The base carries a palletizing robot's turning body and houses its connections. Heights are from its mounting face, x forward from the turning axis. The pedestal offers eight M24 threads on an 800 mm circle, 7.5° either side of each diagonal, and two 24 mm sleeves on that circle at 45° and 225°. The waist reducer, 390 across, sits at height 220 with sixteen M16 threads on a 300 circle, reached from below; a 135 mm cable sleeve stands in its middle. A stop block needs two M16 threads at x −298, y ±74, height 175. A 638 × 173 connector plate closes the rear at x −642. A sheet lid closes the box's top at height 198, with fourteen M6 screws and a 3 mm sponge gasket. A board, a battery and clamps behind the connector plate are fitted from above, and their cables run to the neck. Turning loads reach 12 kNm and tilting loads 25 kNm, in a dusty hall. 500 are needed a year.

Neck, foot and connection box meet in curved, hollow shapes, so one ductile iron sand casting replaces a large weldment, and 500 a year pay for the pattern. It is cast upright with 2° of draft on the foot and on the box's sides. The box's rear wall is square and stands between side walls that lean out past it, so a core forms it.

Tilting pulls each bolt with 4 × 25 kNm / (8 × 0.8 m) = 16 kN, little for an M24. What matters is a firm seat. Only four round pads, 156 mm across less up to 27 mm that the foot's edge cuts off, touch the pedestal, and each surrounds one pair of bolts. The rest of the underside stays raw and 3 mm clear, so a small milled area decides how the robot stands.

The foot is hollow, with ribs at the bolts and a ring under the neck. The neck is open below, which lets a spanner reach the reducer's screws. The reducer is centred in a recess 5 mm deep. Lid and connector plate lie on milled lands 2 mm proud of the box, so the cast skin around them needs no machining.

As drawn, the box is not closed to dust. Its cable tunnel, 144 × 126 mm, opens into the neck, and dust enters the neck through the cable sleeve and the 3 mm gap under the foot. A block of closed-cell sponge, 150 × 132 mm and 40 mm thick, slit for the cables, must be added to close the tunnel's mouth.

The model, in CadQuery:

```python
"""Base."""

import math
import cadquery as cq

UP = (0, 0, 1)
DOWN = (0, 0, -1)
AFT = (-1, 0, 0)
LEFT = (0, 1, 0)
RIGHT = (0, -1, 0)
SIDES = ((-1, RIGHT), (1, LEFT))


class Cut:
    """Round machined features. face: levelled down to the spots; seat: a flat-bottomed bore (cored: cast rough); spot: a counterbore; drill, tap, ream."""

    def __init__(self, kind, out, spots, d, depth):
        self.kind = kind
        self.out = out
        self.spots = spots
        self.d = d
        self.depth = depth


def polar(radius, angle, centre=(0, 0)):
    return centre[0] + radius * math.cos(math.radians(angle)), centre[1] + radius * math.sin(math.radians(angle))


def ring(count, d, start=0.0, centre=(0, 0)):
    return [polar(d / 2, start + 360 * k / count, centre) for k in range(count)]


def grid(xs, ys):
    return [(x, y) for x in xs for y in ys]


def pair(half, middle=0):
    return middle - half, middle + half


def at_x(x, points):
    return [(x, y, z) for y, z in points]


def at_y(y, points):
    return [(x, y, z) for x, z in points]


def at_z(z, points):
    return [(x, y, z) for x, y in points]


MIDDLE = [(0, 0)]
PITCH = {4: 0.7, 5: 0.8, 6: 1, 8: 1.25, 10: 1.5, 12: 1.75, 16: 2, 20: 2.5, 24: 3}
CLEAR = {4: 4.5, 5: 5.5, 6: 6.6, 8: 9, 10: 11, 12: 13.5, 16: 17.5, 20: 22, 24: 26}
STOCK = 4  # left on castings for machining
LEAD_IN = 0.8


def zero_mark(out, spots):
    """Each axis has a reamed hole in both its links: at zero the two lie in one plane, and the calibration gauge enters both."""
    return Cut("ream", out, spots, 6, 9)


BASE_BOLTS = ring(4, 800, 37.5) + ring(4, 800, 52.5)
BASE_SLEEVES = [polar(400, 45), polar(400, 225)]
BASE_FOOT = [(-430, -360, 20), (290, -360, 120), (440, -150, 380), (440, 150, 380), (290, 360, 120), (-430, 360, 20)]
FOOT_HOLLOW = [(-398, -338, 20), (275, -338, 100), (416, -142, 340), (416, 142, 340), (275, 338, 100), (-398, 338, 20)]
FOOT_HEIGHT, BOLT_SEAT, NECK_TOP, CARRIER_SEAT, NECK_CEILING = 88, 78, 225, 220, 178
BASE_NECK = [(0, 70, 0), (342, 70, 0), (340, 92, 0), (285, 116, 150), (210, 160, 70), (206, NECK_TOP + STOCK, 0), (0, NECK_TOP + STOCK, 0)]
BASE_HOLLOW = [(0, -1, 0), (325, -1, 0), (320, 62, 25), (268, 94, 120), (184, 142, 40), (180, 175, 10), (0, 175, 0)]
BOX_REAR, BOX_FRONT, BOX_TOP, BOX_FLOOR, BOX_WALL, HUMP_TOP = -640, -400, 196, 14, 18, 175
BASE_WING = [(-652, 0, 0), (-335, 0, 0), (-338, 216, 34), (-402, 216, 30), (-420, BOX_TOP, 10), (-718, BOX_TOP, 8)]
LIFTING_EYE = (-370, 180)
FEET, FOOT_RADIUS, FOOT_LIFT = ring(4, 800, 45), 78, 3  # only the four faced feet touch the pedestal
LAND = 2
REBATE = 2
REBATE_WIDTH = 10
LID_SEAT, PANEL_SEAT = cq.Plane((0, 0, BOX_TOP + LAND), (1, 0, 0), UP), cq.Plane((BOX_REAR - LAND, 0, 0), RIGHT, AFT)
LID_LAND, LID_OPENING = (BOX_REAR, BOX_FRONT, -327, 327, 8), (-614, -428, -302, 302, 16)
PANEL_LAND, PANEL_OPENING = (-319, 319, 13, 186, 4), (-292, 292, 40, 158, 3)
COVER_SCREWS = grid((-632, -409), range(-300, 301, 120)) + grid([-520], pair(320))
PLATE_SCREWS = grid((-309, -103, 103, 309), (22, 177))
CARRIER_SCREWS, SLEEVE_SCREWS = ring(16, 300, 11.25), ring(4, 158, 45)
SLEEVE_D = 135
STOP_X = -290
STOP_SCREWS = grid([-8], pair(74))
WAIST_MARK = -76
NECK_PAD = 262
SIDE_HOLES, WING_HOLES, FOOT_RELIEFS = [(-14, 60), (8, 22)], [(-606, 80), (-527, 143)], [(-345, -262, 15), (-215, 190, 5)]
CLAMP_SCREW = 30
ARM_CLAMP_SCREW = 21
BOARD_AT = (-545, 222)
BOARD_HOLES = grid(pair(44), pair(69))
BATTERY_AT, BASE_CLAMP_X = (-455, 235), -446
EARTH_AT = (-515, -255, 31)
EARTH_FEET = pair(42)
SCREEN_CLAMP_X = -525
BASE_CUTS = [
    Cut("face", DOWN, at_z(0, FEET), 180, STOCK),
    Cut("face", UP, at_z(NECK_TOP, MIDDLE), 420, STOCK),
    Cut("seat", UP, at_z(NECK_TOP, MIDDLE), 390, NECK_TOP - CARRIER_SEAT),
    Cut("seat", UP, at_z(CARRIER_SEAT, MIDDLE), 178, 16),
    Cut("cored", UP, at_z(CARRIER_SEAT - 16, MIDDLE), SLEEVE_D, 34),
    Cut("face", UP, at_z(HUMP_TOP, grid([STOP_X], pair(30))), 132, STOCK + 1),
    Cut("spot", UP, at_z(FOOT_HEIGHT, BASE_BOLTS), 50, FOOT_HEIGHT - BOLT_SEAT),
    Cut("drill", UP, at_z(BOLT_SEAT, BASE_BOLTS), CLEAR[24], 80),
    Cut("drill", UP, at_z(CARRIER_SEAT, CARRIER_SCREWS), CLEAR[16], 50),
    Cut("ream", DOWN, at_z(0, BASE_SLEEVES), 24, 26),
    Cut("spot", DOWN, at_z(175, CARRIER_SCREWS), 28, NECK_CEILING - 175),
    Cut("tap", UP, at_z(CARRIER_SEAT - 16, SLEEVE_SCREWS), 6, 14),
    Cut("tap", UP, at_z(HUMP_TOP, [(STOP_X + x, y) for x, y in STOP_SCREWS]), 16, 28),
    Cut("tap", UP, at_z(BOX_TOP + LAND, COVER_SCREWS), 6, 14),
    Cut("tap", AFT, at_x(BOX_REAR - LAND, PLATE_SCREWS), 6, 12),
    Cut("tap", UP, at_z(BOX_FLOOR, grid([BASE_CLAMP_X], pair(CLAMP_SCREW))), 6, 17),
    Cut("face", UP, at_z(EARTH_AT[2], [(EARTH_AT[0] + x, EARTH_AT[1]) for x in range(-39, 40, 26)] + grid([SCREEN_CLAMP_X], (-20, 0, 20))), 40, 3),  # seats of earth bar and screen clamp, kept free of paint
    Cut("tap", UP, at_z(EARTH_AT[2], [(EARTH_AT[0] + x, EARTH_AT[1]) for x in EARTH_FEET] + grid([SCREEN_CLAMP_X], pair(ARM_CLAMP_SCREW))), 6, 17),
    Cut("tap", UP, at_z(BOX_FLOOR, [(BOARD_AT[0] + x, BOARD_AT[1] + y) for x, y in BOARD_HOLES] + grid([BATTERY_AT[0]], pair(44, BATTERY_AT[1]))), 4, 16),
    *[Cut("drill", out, at_y(s * 356, [LIFTING_EYE]), 34, 30) for s, out in SIDES],
    *[Cut("tap", out, [(x, s * (360 - z * math.tan(math.radians(2))), z) for x, z in SIDE_HOLES + WING_HOLES], 8, 12) for s, out in SIDES],
    zero_mark((*polar(1, WAIST_MARK), 0), at_z(155, [polar(NECK_PAD, WAIST_MARK)])),
]


def outline(workplane, points):
    """A closed wire of straight lines, each corner (x, y, r) rounded by r."""
    for k, (x, y, r) in enumerate(points):
        corner = cq.Vector(x, y)
        back = (cq.Vector(*points[k - 1][:2]) - corner).normalized()
        ahead = (cq.Vector(*points[(k + 1) % len(points)][:2]) - corner).normalized()
        half = back.getAngle(ahead) / 2
        trim = r / math.tan(half)
        start, end = corner + back * trim, corner + ahead * trim
        workplane = workplane.lineTo(start.x, start.y) if k else workplane.moveTo(start.x, start.y)
        if r:
            middle = corner + (back + ahead).normalized() * (r / math.sin(half) - r)
            workplane = workplane.threePointArc((middle.x, middle.y), (end.x, end.y))
    return workplane.close()


def oblong(x0, x1, y0, y1, r=0):
    return [(x0, y0, r), (x1, y0, r), (x1, y1, r), (x0, y1, r)]


def widened(sizes, by):
    x0, x1, y0, y1, r = sizes
    return oblong(x0 - by, x1 + by, y0 - by, y1 + by, r + by)


def flat_slab(points, z0, z1, edge=0, taper=0, plane="XY"):
    """An outline in x and y, from z0 to z1, with draft, its far edge rounded."""
    slab = outline(cq.Workplane(plane).workplane(offset=z0), points).extrude(z1 - z0, taper=taper)
    if edge:
        slab = slab.faces(">Z" if z1 > z0 else "<Z").edges().fillet(edge)
    return slab


def side_slab(points, y0, y1):
    """An outline in x and z, from y0 to y1."""
    return outline(cq.Workplane("XZ", origin=(0, y0, 0)), points).extrude(y0 - y1)


def oval(x, y, length, width, angle, z0, z1, taper=0):
    return cq.Workplane("XY", origin=(x, y, z0)).slot2D(length, width, angle).extrude(z1 - z0, taper=taper)


def flat_boss(points, radius, z0, z1):
    return cq.Workplane("XY", origin=(0, 0, z0)).pushPoints(points).circle(radius).extrude(z1 - z0)


def spun(points):
    """An outline in r and z, revolved about z."""
    return outline(cq.Workplane("XZ"), points).revolve(360, (0, 0, 0), (0, 1, 0))


def facing(point, out):
    """The place at that point whose z looks along out."""
    return cq.Plane(point, LEFT if out[2] else UP, out).location


def cutters(cut):
    """The metal that this feature takes away."""
    r = cut.d / 2
    if cut.kind == "face":
        profile = [(r, 0), (r, cut.depth + 1), (0, cut.depth + 1), (0, 0)]
    elif cut.kind == "tap":
        core, floor = r - PITCH[cut.d] / 2, -cut.depth - 2 * PITCH[cut.d]
        profile = [(0, floor), (core, floor), (core, -cut.depth), (r, -cut.depth), (r, 1), (0, 1)]
    elif cut.kind in ("seat", "cored", "ream"):
        profile = [(0, -cut.depth), (r, -cut.depth), (r, -LEAD_IN), (r + LEAD_IN, 0), (0, 0)]
    else:
        profile = [(0, -cut.depth), (r, -cut.depth), (r, 1), (0, 1)]
    tool = cq.Workplane("XZ").polyline(profile).close().revolve(360, (0, 0, 0), (0, 1, 0)).val()
    return [tool.moved(facing(spot, cut.out)) for spot in cut.spots]


def machine(part, cuts):
    """Cuts these features into the part."""
    for cut in cuts:
        part = cq.Workplane(obj=part.val().cut(*cutters(cut)).clean())
    return part


def base_skin():
    skin = flat_slab(oblong(BOX_REAR, BOX_FRONT, -340, 340), 0, BOX_TOP)
    for s, _ in SIDES:
        skin = skin.union(side_slab(BASE_WING, s * 330, s * 365))
    skin = skin.intersect(flat_slab(oblong(-800, 0, -360, 360), 0, 250, taper=2))
    for seat, land in ((LID_SEAT, LID_LAND), (PANEL_SEAT, PANEL_LAND)):
        skin = skin.union(flat_slab(oblong(*land), -LAND, STOCK, plane=seat))
    skin = skin.union(flat_slab(BASE_FOOT, 0, FOOT_HEIGHT, 12, 2))
    # A pocket for each pair of bolts
    for angle in range(45, 360, 90):
        skin = skin.cut(oval(*polar(397, angle), 172, 68, angle + 90, FOOT_HEIGHT + 1, BOLT_SEAT + STOCK, taper=30))
    skin = skin.union(spun(BASE_NECK))
    skin = skin.union(flat_slab(oblong(-450, -120, -100, 100, 30), 0, HUMP_TOP + STOCK, 20, 3))
    # The pad for the zero mark, and the rib in front of the neck
    pad = flat_slab(oblong(190, NECK_PAD, -42, 42, 8), FOOT_HEIGHT - 10, 170, 5)
    skin = skin.union(pad.rotate((0, 0, 0), (0, 0, 1), WAIST_MARK))
    return skin.union(flat_slab(oblong(220, 372, -45, 45, 25), FOOT_HEIGHT - 10, 120, 12, 8))


def base_rooms():
    inside = BOX_REAR + BOX_WALL
    pockets = flat_slab(FOOT_HOLLOW, -STOCK - 1, FOOT_HEIGHT - 24, 8)
    # Ribs: a ring under the neck, the cable tunnel, one at each bolt, and the four pads
    pockets = pockets.cut(flat_boss(MIDDLE, 348, -10, FOOT_HEIGHT))
    pockets = pockets.cut(flat_slab(oblong(-450, 0, -92, 92), -10, FOOT_HEIGHT))
    for x, y in BASE_BOLTS:
        pockets = pockets.cut(oval(x, y, 300, 48, math.degrees(math.atan2(y, x)), -10, FOOT_HEIGHT))
    pockets = pockets.cut(flat_boss(FEET, 80, -10, 38))

    box_room = (
        flat_slab(oblong(inside, BOX_FRONT - 14, -326, 326, 16), BOX_TOP - 22, BOX_FLOOR, 6)
        .cut(oval(*EARTH_AT[:2], 108, 22, 0, 0, EARTH_AT[2] + 3, taper=2))
        .cut(oval(SCREEN_CLAMP_X, 0, 68, 26, 90, 0, EARTH_AT[2] + 3, taper=2))
    )
    return [spun(BASE_HOLLOW), pockets, *[oval(*polar(345, angle), 90, 36, angle, 38, FOOT_HEIGHT - 24) for angle in range(45, 360, 90)],
            box_room,
            *[flat_slab(oblong(*opening), -40, STOCK + 1, plane=seat) for seat, opening in ((LID_SEAT, LID_OPENING), (PANEL_SEAT, PANEL_OPENING))],
            flat_slab(oblong(BOX_FRONT - 30, -150, -72, 72, 14), BOX_FLOOR, 140, 12),
            *[side_slab([(x0 - height, -10, 0), (x1 + height, -10, 0), (x1, height, 4), (x0, height, 4)], s * 336, s * 364) for x0, x1, height in FOOT_RELIEFS for s, _ in SIDES]]


def base_relief():
    """The raw underside stands clear of the four feet."""
    return flat_slab(oblong(-700, 445, -366, 366), -STOCK - 1, FOOT_LIFT).cut(flat_boss(FEET, FOOT_RADIUS, -10, 10))


part = base_skin()
for room in base_rooms():
    part = part.cut(room)
part = part.cut(base_relief())
for seat, land in ((LID_SEAT, LID_LAND), (PANEL_SEAT, PANEL_LAND)):
    part = part.cut(flat_slab(widened(land, 1), 0, STOCK + 1, plane=seat))
part = part.cut(flat_slab(widened(LID_OPENING, REBATE_WIDTH), -REBATE, 0, plane=LID_SEAT))

result = machine(part, BASE_CUTS)
```
